Under a robot's liquid tank, this part holds a shallow pool of chlorine or peracetic solution over four 20 mm ultrasonic discs. From the middle of the tank's seam, front negative: the mist leaves by a 104 mm round mouth overhead. Posts 3.4 mm down carry the part at (55, -116), (-100, -70) and (±104, 80) mm. The housing is 354 mm square inside, with its corners cut off by 17 mm and its floor 134 mm down. The tank's floor lies 3 mm up. A float at y = -66 keeps the pool at most 37 mm deep there; its fork is screwed on 31 mm down, at (-50, -66) and (-61, -66). An 80 mm fan, with screws 71.5 mm apart, blows up from below at (97, -19). Overflow leaves at (80, 41) into a 22 mm pipe, whose mouth is 140 mm down. The robot climbs an 8 degree ramp and brakes. Each disc's holder has two screws 38 mm apart, and its seal needs a flat seat. An M8 level switch stands at (-52, -15). The mist driver's heat sink is screwed on from below, 17.4 mm down, at (±40, 78) and (±40, 162). A long key must reach the housing's foot screws from above, at (±105, ±115). 500 a year.

PP stands both liquids, and one moulding avoids welded seams below the liquid. It is moulded upside down, with 3 mm walls.

The trough is 220 mm across but 152 mm along the way of travel, since length makes the liquid climb. On the 8 degree ramp it stands 107 tan 8° = 15 mm higher at the overflow than at the float: 52 mm. The overflow's tube, seated in the spout, ends at 56 mm. The air standpipe rises 66 mm above the floor, well clear of the liquid even on the ramp. A 52 mm weir breaks the slosh before it reaches the float.

The discs sit 44 mm apart in a square, so all four lie under the mist's mouth. Under each opening a round wall, 6.5 mm high, ties the holder's two screw bosses together and keeps the floor flat over the seal.

A tray spreads from the trough to the posts. Its 2 mm rim leads drips from a lifted tank back into the pool. The spout reaches 150 mm down, 10 mm into the drain pipe.

The model, in FreeCAD:

```python
"""Basin."""

import math

import FreeCAD as App
import Part
from FreeCAD import Vector

PILOT = {2.9: 2.3, 3.5: 2.8}


def pairs(*points):
    """Each point and its twin across the robot's middle."""
    return [(side * x, y) for x, y in points for side in (1, -1)]


def corners(dx, dy, x=0, y=0):
    return [(x + i * dx / 2, y + j * dy / 2) for j in (-1, 1) for i in (1, -1)]


SPARE_D = 18
CUBE = 360
BEVEL = 19
WALL = 3
FEET = corners(210, 230)
PILLARS = [(55, -116), (-100, -70), *pairs((104, 80))]
TANK_FLOOR_Z = 3
REST_GAP = 0.3
TRAY_Z, BASIN, BASIN_AT, BASIN_Z = -0.4, (220, 152), (33, -19), -72
UNDER_BASIN = BASIN_Z - WALL
TRAY_INSET, TRAY_RIM = 8, 2  # the rim leads the drips of a lifted tank into the trough
WEIR_AT, WEIR, WEIR_Z = (-7.5, -37), (125, 2.4), -20  # breaks the slosh, and keeps the waves off the float
DISC_PITCH = 44
DISC_OPENING = 16
HOLDER_BOSS = 7
HOLDER_PITCH = 38
HOLDER_SOCKET = (34.6, 29.8, 6.5)  # a wall round each holder keeps the floor flat over the seal: outside, bore, height
FAN_AT = (97, -19)
FAN_PITCH = 71.5
DUCT_D = 74
DUCT_TAPER = 6
DUCT_DROP = 8
BAFFLE_Z = -6
DRAIN_AT = (80, 41)
DRAIN_D = 20
DRAIN_BORE = 13
DRAIN_END = -150
OVERFLOW_D = 16
OVERFLOW_SEAT = (15.7, 12)
SWITCH_AT = (-52, -15)
VALVE_AT = (-38, -66)
VALVE_END = -11
PIVOT_ARM = 8
PIVOT_DROP = 7
PIVOT = (VALVE_AT[0] + PIVOT_ARM, VALVE_AT[1], VALVE_END - PIVOT_DROP)
FORK_H = 13
FORK_SCREWS = [(-20, 0), (-31, 0)]
SINK_Y = 120
SINK_SCREWS, SINK_BOSS = corners(80, 84), 14
SINK_Z = TRAY_Z - WALL - SINK_BOSS
UP = Vector(0, 0, 1)


def holes(z, points, d, depth):
    """Holes that go down from the level z into the piece."""
    return [Part.makeCylinder(d / 2, depth, Vector(x, y, z - depth)) for x, y in points]


def narrowing(height, taper):
    """How far a side moves in over the height, at the taper in degrees."""
    return abs(height) * math.tan(math.radians(taper))


def posts(points, d, z0, z1, taper):
    """Round bosses of diameter d at z0, which narrow toward z1 by the taper in degrees."""
    tip = d / 2 - narrowing(z1 - z0, taper)
    low, high = (d / 2, tip) if z1 > z0 else (tip, d / 2)
    return [Part.makeCone(low, high, abs(z1 - z0), Vector(x, y, min(z0, z1))) for x, y in points]


def joined(arcs):
    """A closed outline of the arcs, in order, with straight sides between them."""
    edges = []
    for arc, following in zip(arcs, arcs[1:] + arcs[:1]):
        start = arc.valueAt(arc.LastParameter)
        end = following.valueAt(following.FirstParameter)
        edges += [arc, Part.LineSegment(start, end).toShape()]
    return Part.Wire(edges)


def panel(z, size, radius, at):
    dx, dy = size[0] / 2 - radius, size[1] / 2 - radius
    signs = [(1, 1), (-1, 1), (-1, -1), (1, -1)]
    return joined([
        Part.makeCircle(radius, Vector(at[0] + i * dx, at[1] + j * dy, z), UP, 90 * k, 90 * k + 90)
        for k, (i, j) in enumerate(signs)
    ])


def slot(z, length, width, at):
    dx = (length - width) / 2
    return joined([
        Part.makeCircle(width / 2, Vector(at[0] + dx, at[1], z), UP, -90, 90),
        Part.makeCircle(width / 2, Vector(at[0] - dx, at[1], z), UP, 90, 270),
    ])


def prism(wire, height):
    return Part.Face(wire).extrude(Vector(0, 0, height))


def loft(bottom, top):
    return Part.makeLoft([bottom, top], True, True)


DISCS = [
    App.Placement(Vector(), App.Rotation(UP, 45 + 90 * k))
    * App.Placement(Vector(DISC_PITCH / math.sqrt(2), 0, 0), App.Rotation())
    for k in range(4)
]
DISC_PLACES = [(d.Base.x, d.Base.y) for d in DISCS]
HOLDER_SCREWS = [tuple(d.multVec(Vector(0, y, 0)))[:2] for d in DISCS for y in (-HOLDER_PITCH / 2, HOLDER_PITCH / 2)]
FAN_SCREWS, SINK_PLACES = corners(FAN_PITCH, FAN_PITCH, *FAN_AT), [(x, SINK_Y + y) for x, y in SINK_SCREWS]
FORK_PLACES, FORK_Z = [(PIVOT[0] + x, PIVOT[1] + y) for x, y in FORK_SCREWS], PIVOT[2] - FORK_H


def seam_outline(z, inset):
    a = CUBE / 2 - inset
    b = CUBE - BEVEL - inset * math.sqrt(2) - a
    points = [(a, -b), (a, b), (b, a), (-b, a), (-a, b), (-a, -b), (-b, -a), (b, -a)]
    return Part.makePolygon([Vector(x, y, z) for x, y in points + points[:1]])


def basin_outline(z, grow=0):
    return panel(z, (BASIN[0] + 2 * grow, BASIN[1] + 2 * grow), 12 + grow, BASIN_AT)


duct, seat = [FAN_AT], BASIN_Z - OVERFLOW_SEAT[1]

basin = prism(seam_outline(TRAY_Z, TRAY_INSET), -WALL)
basin = basin.fuse(loft(
    seam_outline(TRAY_Z, TRAY_INSET),
    seam_outline(TRAY_Z + TRAY_RIM, TRAY_INSET + narrowing(TRAY_RIM, 3)),
))
basin = basin.cut(prism(seam_outline(TRAY_Z, TRAY_INSET + TRAY_RIM), TRAY_RIM))
basin = basin.fuse(loft(
    basin_outline(UNDER_BASIN, WALL - narrowing(UNDER_BASIN - TRAY_Z, 1)),
    basin_outline(TRAY_Z, WALL),
))
basin = basin.cut(loft(
    basin_outline(BASIN_Z, -narrowing(BASIN_Z - TRAY_Z, 1)),
    basin_outline(TRAY_Z),
))
basin = basin.removeSplitter()
basin = basin.fuse(posts(PILLARS, 13, TRAY_Z, TANK_FLOOR_Z - REST_GAP, 2))  # the full tank's floor settles on these rests
basin = basin.cut(holes(TANK_FLOOR_Z, PILLARS, 9, TANK_FLOOR_Z - TRAY_Z))
basin = basin.cut(holes(TRAY_Z, PILLARS, 4.4, WALL))
basin = basin.cut(holes(TRAY_Z, FEET, SPARE_D, WALL))  # for a long key to the foot screws; plugs shut them
thinner = 2 * narrowing(WEIR_Z - BASIN_Z, 0.5)
basin = basin.fuse(loft(
    slot(BASIN_Z, *WEIR, WEIR_AT),
    slot(WEIR_Z, WEIR[0] - thinner, WEIR[1] - thinner, WEIR_AT),
))
basin = basin.fuse(posts(SINK_PLACES, 7.4, TRAY_Z - WALL, SINK_Z, 1))
basin = basin.cut(holes(TRAY_Z - WALL, SINK_PLACES, PILOT[3.5], SINK_BOSS))
basin = basin.removeSplitter()

# Air standpipe, whose rim is the baffle, and the fan's seat under it
basin = basin.fuse(posts(duct, DUCT_D + 5.5, BASIN_Z, BAFFLE_Z, DUCT_TAPER))
basin = basin.fuse(posts(duct, DUCT_D + 6.5, UNDER_BASIN, UNDER_BASIN - DUCT_DROP, 1))
basin = basin.cut(posts(duct, DUCT_D + 1.5, UNDER_BASIN - DUCT_DROP, BASIN_Z, 1))
basin = basin.cut(posts(duct, DUCT_D, BASIN_Z, BAFFLE_Z, DUCT_TAPER))
basin = basin.fuse(posts(FAN_SCREWS, 7.4, UNDER_BASIN, UNDER_BASIN - DUCT_DROP, 1))
basin = basin.cut(holes(UNDER_BASIN + 0.5, FAN_SCREWS, PILOT[3.5], DUCT_DROP + 0.5))
basin = basin.removeSplitter()

# Openings, sockets and bosses for the four discs
socket, bore, drop = HOLDER_SOCKET
basin = basin.cut(holes(BASIN_Z, DISC_PLACES, DISC_OPENING, WALL))
basin = basin.fuse(posts(DISC_PLACES, socket, UNDER_BASIN, UNDER_BASIN - drop, 1))
basin = basin.cut(posts(DISC_PLACES, bore, UNDER_BASIN - drop, UNDER_BASIN, 1))
basin = basin.fuse(posts(HOLDER_SCREWS, 6.2, UNDER_BASIN, UNDER_BASIN - HOLDER_BOSS, 1))
basin = basin.cut(holes(UNDER_BASIN + 0.8, HOLDER_SCREWS, PILOT[2.9], HOLDER_BOSS + 0.8))
basin = basin.removeSplitter()

# Posts for the float's fork, cored from the top
basin = basin.fuse(posts(FORK_PLACES, 6.6, BASIN_Z, FORK_Z, 0.75))
basin = basin.cut(holes(FORK_Z, FORK_PLACES, PILOT[2.9], 11))
basin = basin.cut(holes(BASIN_Z, [SWITCH_AT], 8.4, WALL))

# The overflow's spout, with a seat for its tube
basin = basin.fuse(posts([DRAIN_AT], DRAIN_D, UNDER_BASIN, DRAIN_END, 1))
basin = basin.cut(posts([DRAIN_AT], OVERFLOW_SEAT[0], BASIN_Z, seat, 0.5))
basin = basin.cut(posts([DRAIN_AT], OVERFLOW_D + 0.6, BASIN_Z, BASIN_Z - 1, 30))
basin = basin.cut(posts([DRAIN_AT], DRAIN_BORE, seat, DRAIN_END, 0.5))

result = basin.removeSplitter()
Part.show(result)
```
